Between a toy robot's waist gear and the spindle that carries its upper body, a part must pass 0.03 N·m either way but let go near 0.2 N·m, when a child twists the body. Heights count from the spindle's lower end, which is 23.5 mm across with two pilot holes for 2.2 mm screws at 9 mm radius; the gear lies round it from -1 to +2 mm, with a 32 mm bore and twelve V notches 0.8 mm deep, and needs centring and support from below. A slip ring's 5 mm rotor, with flats 3.2 mm apart, comes up the axis and must be turned without side load though it may stray 0.3 mm; its housing, 12.4 mm across, ends at -3.5 mm, the hull begins at +2.25 mm, a pinion passes at 19.5 mm radius, the wheel below that pinion reaches in to 11.9 mm radius with its top at -3.5 mm, and 60,000 parts are needed a year.

The part is a spring, a bearing and a coupling at once, so I mould it in acetal, which flexes and slides well.

A 3 mm disc is screwed under the spindle. Two lands rise from it to centre the gear with 0.06 mm of radial gap, and a ledge below carries it. From one land two arms, 2 mm thick and 5 mm high, curve opposite ways round, so the clutch slips alike in both directions. Each has a rounded detent with 30° ramps, which stands 0.7 mm into a notch.

Pushed in by 0.7 mm, an arm presses with about 5.2 N. Two arms at 16 mm radius, with 0.2 friction, slip at 2 × 5.2 × 0.88 × 16 = 146 N·mm. That is somewhat under the 0.2 N·m asked, and depends on friction, so it has to be tested. The root sees 70 N·mm / 3.3 mm³ = 21 MPa.

The slot for the rotor is 0.45 mm larger on every side, so 0.3 mm of stray can't wedge the rotor. Only the light force that turns it remains.

The model, in build123d:

```python
"""Clutch hub. Screwed under the spindle: two lands centre the waist gear, two spring arms drive it. They point opposite ways round, so it slips alike in both directions.
Its loose slot turns the slip ring's rotor and can't wedge it: the rotor floats 0.45 each way, the spindle and the case stray 0.3.
Heights are counted from the floor under the robot: the spindle's lower end, the brief's zero, lies at z = 60."""

import math
from build123d import *

DRAFT = 1.0
FINE = 0.6
SCREWS = {2.6: dict(pilot=2.1, clear=2.9, head=4.9, well=5.6, boss=5.4, skin=1.3),
          2.2: dict(pilot=1.8, clear=2.4, head=4.2, well=4.6, boss=4.4, skin=1.0)}
GEAR_W = 3
WAIST_WHEEL_Z = 59
SPINDLE_D = 24
SPINDLE_END = 60
SPINDLE_SCREW_R = 9
CLUTCH_R = 16
CLUTCH_Z = 57
CLUTCH_ARM_T = 2
CLUTCH_ARM_ARC = 65
DETENT = 0.8
DETENT_RAMP = 30
SLIP_ROTOR_D = 5
SLIP_FLATS = 3.2
SLIP_FLOAT = 0.45


def tan(degrees):
    return math.tan(math.radians(degrees))


def polar(r, degrees):
    return r * math.cos(math.radians(degrees)), r * math.sin(math.radians(degrees))


def rect(x0, y0, x1, y1, r=0):
    return [(x0, y0, r), (x1, y0, r), (x1, y1, r), (x0, y1, r)]


def sector(r, start, end):
    """A fan of straight edges that encloses the sector of radius r."""
    return [(0, 0), *(polar(1.1 * r, start + (end - start) * k / 6) for k in range(7))]


def outline(points, inset=0.0, z=0.0):
    """The closed wire through corners (x, y) or (x, y, radius), moved inward by inset."""
    if sum(a[0] * b[1] - a[1] * b[0] for a, b in zip(points, [*points[1:], points[0]])) < 0:
        points = points[::-1]
    spots, corners = [Vector(p[0], p[1], z) for p in points], []
    for k, p in enumerate(points):
        before, after = (spots[k] - spots[k - 1]).normalized(), (spots[(k + 1) % len(spots)] - spots[k]).normalized()
        turn = math.atan2(before.cross(after).Z, before.dot(after))
        inward = Vector(-before.Y - after.Y, before.X + after.X).normalized()
        tip = spots[k] + inward * (inset / math.cos(turn / 2))
        if len(p) > 2 and p[2]:
            r = max(p[2] - math.copysign(1, turn) * inset, 0.3)
            leg, rise = r * abs(math.tan(turn / 2)), math.copysign(r / math.cos(turn / 2) - r, turn)
            corners.append((tip - before * leg, tip + inward * rise, tip + after * leg))
        else:
            corners.append((tip,))
    edges = []
    for k, corner in enumerate(corners):
        edges += [Edge.make_three_point_arc(*corner)] if len(corner) > 1 else []
        edges.append(Edge.make_line(corner[-1], corners[(k + 1) % len(corners)][0]))
    return Wire(edges)


def drawn(low, high):
    """The solid between two like wires: flat faces between their lines, cones between their arcs."""
    sides = []
    for a, b in zip(low.edges(), high.edges()):
        if a.geom_type == GeomType.LINE:
            sides.append(Face(Wire.make_polygon([a @ 0, a @ 1, b @ 1, b @ 0])))
        elif math.dist(tuple(a.arc_center)[:2], tuple(b.arc_center)[:2]) < 1e-6:
            axis = Axis(a.arc_center, (0, 0, math.copysign(1, (a @ 0 - a.arc_center).cross(a % 0).Z)))
            sides.append(Face.revolve(Edge.make_line(a @ 0, b @ 0), math.degrees(a.length / a.radius), axis))
        else:
            sides.append(Face.make_surface_from_curves(a, b))
    return Solid(Shell([Face(low), *sides, Face(high)])).fix()


def prism(points, z0, z1, inset=0.0, draft=DRAFT, at=Plane.XY, edge=0.0):
    """The outline at z0, drawn to z1; it narrows on the way by the draft, or widens if that is negative. edge rounds the far end."""
    solid = drawn(outline(points, inset, z0), outline(points, inset + abs(z1 - z0) * tan(draft), z1))
    if edge:
        solid = solid.fillet(edge, [e for e in solid.edges() if abs(e.center().Z - z1) < 1e-4])
    return solid.moved(at.location)


def turned(profile, at=Plane.XY):
    """The outline (radius, height) revolved about the plane's normal."""
    return Solid.revolve(Face(outline(profile)).moved(Plane.XZ.location), 360, Axis.Z).moved(at.location)


def peg(spot, d, z0, z1, draft=FINE, at=Plane.XY, lead=0.0):
    """A round pin of diameter d at z0, drawn to z1 like a prism. lead flares the end at z0, as a hole's mouth, or chamfers it if negative."""
    plane = Plane((spot[0], spot[1], z0), x_dir=(1, 0, 0), z_dir=(0, 0, 1 if z1 > z0 else -1))
    length = abs(z1 - z0)
    r0, r1 = d / 2, d / 2 - length * tan(draft)
    if lead:
        solid = turned([(0, 0), (r0 + lead, 0), (r0, abs(lead)), (r1, length), (0, length)], plane)
    else:
        solid = Solid.make_cone(r0, r1, length, plane) if draft else Solid.make_cylinder(r0, length, plane)
    return solid.moved(at.location)


def one(shapes):
    """Several solids as one shape."""
    return Part(Compound([s for shape in shapes for s in shape.solids()]).wrapped)


def joined(first, *others):
    return one([first.fuse(*others)] if others else [first])


def cut(*solids):
    add(list(solids), mode=Mode.SUBTRACT)


def around(solid, count, start=0.0):
    return [solid.moved(Rot(0, 0, start + 360 * k / count)) for k in range(count)]


ORIGIN = (0, 0)


def detent(height, r=0):
    """A shallow V that stands out of the clutch's circle."""
    foot = (height + 0.6) / tan(DETENT_RAMP)
    return [(CLUTCH_R - 0.6, -foot), (CLUTCH_R + height, 0, r), (CLUTCH_R - 0.6, foot)]


def flatted(grow, z0, z1):
    """The end of the slip ring's rotor, with its two flats."""
    return peg(ORIGIN, SLIP_ROTOR_D + 2 * grow, z0, z1, 0) & prism(rect(-SLIP_FLATS / 2, -9, SLIP_FLATS / 2, 9), z0, z1, -grow, 0)


ledge, top, land = WAIST_WHEEL_Z - 0.1, WAIST_WHEEL_Z + GEAR_W, CLUTCH_R - 0.06
arm_r, pilot_r = CLUTCH_R - 0.2, SPINDLE_D / 2 - 0.18
fan = lambda start, end: prism(sector(20, start, end), CLUTCH_Z - 1, top + 1, draft=0)
ring = lambda r0, r1, z1, z0=CLUTCH_Z: peg(ORIGIN, 2 * r1, z0, z1, 0) - peg(ORIGIN, 2 * r0, z0, z1, 0)
with BuildPart() as hub:
    add(peg(ORIGIN, SPINDLE_D + 1.2, CLUTCH_Z, SPINDLE_END, 0))
    add([joined(ring(pilot_r, land, top), ring(pilot_r, CLUTCH_R + 2, ledge)) & fan(*arc)
         for arc in ((CLUTCH_ARM_ARC, 180 - CLUTCH_ARM_ARC), (200, 340))])
    add([ring(arm_r - CLUTCH_ARM_T, arm_r, top) & fan(-10, 190), *around(prism(detent(DETENT, 0.6), CLUTCH_Z, top, draft=0), 2)])
    cut(flatted(SLIP_FLOAT, CLUTCH_Z, top),
        *around(peg((SPINDLE_SCREW_R, 0), SCREWS[2.2]["clear"], CLUTCH_Z, top, 0), 2))

result = hub.part
```
